A shaft bearing in a pulley block needs a lid that holds it in and also centres a motor bracket. The lid lies in a round seat, 34 mm in diameter and 4.3 mm deep, and must not stand out of it. At the lower edge of the seat, a rounded pip of 3 mm radius projects 1.2 mm inward and sets the angle. Fillets of 1.5 mm radius join it to the seat's wall.

The bearing lies 0.2 mm below the seat's floor. Its outer ring is 28 mm outside; its inner ring, 17.1 mm outside, turns with a 12 mm shaft that passes through the lid. Three M4 countersunk screws with 8 mm heads stand on the 34 mm circle itself, at 90, 202 and 338° (the pip is at 270°). The bracket's spigot is 24 mm in diameter and 2 mm high, with a chamfered edge.

Side thrust is light. Volume: 2,400 a year, in dry rooms.

At 2,400 a year, a shallow disc with recesses on both faces suits die casting in A380. None of its fits is tight enough to need machining, and the screws clamp it down.

The disc is 33.8 mm across at its foot, tapers by 2° for release, and is 4.2 mm thick, so its outer face lies 0.1 mm below the block's. A thickness of 4.3 mm, flush with the block, would leave nothing for the casting's tolerance: a lid 0.1 mm too thick would stand out of the seat by as much. The countersinks are set out from the block's face, so that the screws' heads lie level with it. The outer face has a 24 mm recess, 2.2 deep, for the spigot. With the relief behind it, that leaves a 1.6 mm floor with a 14 mm hole, 1 mm clear of the shaft all round.

On the inner face, a relief 22 mm wide and 0.4 deep keeps the lid off the turning ring. Only the land outside it can touch the outer ring.

Between the recess and the rim there are less than 5 mm, too little for an 8 mm screw head. So the heads straddle the rim, half in the lid and half in the block, and the lid has three open countersinks. A notch of 3.3 mm radius fits over the pip, 0.3 mm clear of its nose. But sharp corners on the notch would clear the pip's fillets by only 0.03 mm, which a casting's tolerance can use up. So they are rounded by 0.8 mm, which leaves 0.1 mm, as much as round the rim.

CAD program (CadQuery, mm):

```python
"""Bearing retainer. z = 0 lies on the floor of its seat."""

import math
import cadquery as cq

PLAY = 0.1  # a side, round the lid in its seat
CLEARANCE = {3: 3.4, 4: 4.5, 5: 5.5, 6: 6.6}
SUNK_HEAD, SUNK_RIM = {3: (5.5, 2), 4: (8, 2.5)}, 0.3  # ISO 14581 M3 and DIN 7991 M4: diameter, key; the rim above the cone
WIDTH = 45
PULLEY_W = 16.6
FLANGE_T = 1.2
FLANGE_HUB_T = 0.5
BEARING_W = 8
BEARING_Y = PULLEY_W / 2 + FLANGE_T + FLANGE_HUB_T
SPINDLE_Y = BEARING_Y + BEARING_W
END_FLOAT = 0.2  # between outer ring and retainer
SEAT_D, SEAT_DEPTH = 34, WIDTH / 2 - SPINDLE_Y - END_FLOAT
PIP_R = 3
PIP_H = 1.2
RETAINER_ANGLES = (90, 202, 338)
RETAINER_M = 4
RETAINER_SINK_D = SUNK_HEAD[RETAINER_M][0] + 2 * SUNK_RIM
RETAINER_T = SEAT_DEPTH - 0.1  # leaves room for the casting's tolerance
NOTCH_CORNER_R = 0.8  # clears the fillets beside the pip
PILOT_D, PILOT_DEPTH = 24, 2.2  # takes a motor bracket's spigot
RETAINER_HOLE_D = 14
RELIEF_D, RELIEF_DEPTH = 22, 0.4  # clears the inner ring
MARK_D, MARK_DEPTH, MARK_R, MARK_ANGLES = 3, 0.2, 14.3, (30, 150, 255)  # ejector marks
DRAFT_OUT, DRAFT_IN = 2, 5


def cones(points, bottom_r, top_r, height, top):
    """Upright cones at these points, their upper ends at z = top."""
    cone = cq.Solid.makeCone(bottom_r, top_r, height, cq.Vector(0, 0, top - height))
    return cq.Workplane("XY").pushPoints(points).eachpoint(lambda loc: cone.moved(loc))


def polar(r, angles):
    return [(r * math.cos(math.radians(a)), r * math.sin(math.radians(a))) for a in angles]


outside, inside = math.tan(math.radians(DRAFT_OUT)), math.tan(math.radians(DRAFT_IN))
rim, floor = SEAT_D / 2 - PLAY, RETAINER_T - PILOT_DEPTH
part = (
    cq.Workplane("XZ")
    .polyline([
        (rim, 0), (rim - outside * RETAINER_T, RETAINER_T), (PILOT_D / 2 + inside * PILOT_DEPTH, RETAINER_T), (PILOT_D / 2, floor),
        (RETAINER_HOLE_D / 2 + inside * floor, floor), (RETAINER_HOLE_D / 2, RELIEF_DEPTH), (RELIEF_D / 2 - RELIEF_DEPTH, RELIEF_DEPTH), (RELIEF_D / 2, 0),
    ])
    .close()
    .revolve(360, (0, 0, 0), (0, 1, 0))
    .edges("%CIRCLE")
    .filter(lambda e: abs(e.radius() - PILOT_D / 2) < 1e-3)
    .fillet(0.8)
)

# the block's face, level with the screws' heads, is at SEAT_DEPTH
screws = polar(SEAT_D / 2, RETAINER_ANGLES)
notch = [(0, PIP_H - PIP_R - SEAT_D / 2)]
part = (
    part
    .cut(cones(screws, CLEARANCE[RETAINER_M] / 2, CLEARANCE[RETAINER_M] / 2 + inside * SEAT_DEPTH, SEAT_DEPTH, SEAT_DEPTH))
    .cut(cones(screws, 0, RETAINER_SINK_D / 2, RETAINER_SINK_D / 2, SEAT_DEPTH))
    .cut(cones(notch, PIP_R + 3 * PLAY, PIP_R + 3 * PLAY + outside * SEAT_DEPTH, SEAT_DEPTH, SEAT_DEPTH))
    .cut(cones(polar(MARK_R, MARK_ANGLES), MARK_D / 2 - MARK_DEPTH, MARK_D / 2, MARK_DEPTH, RETAINER_T))
)

result = part.edges().sort(lambda e: e.Center().y)[:2].fillet(NOTCH_CORNER_R)  # the notch's two corners
```
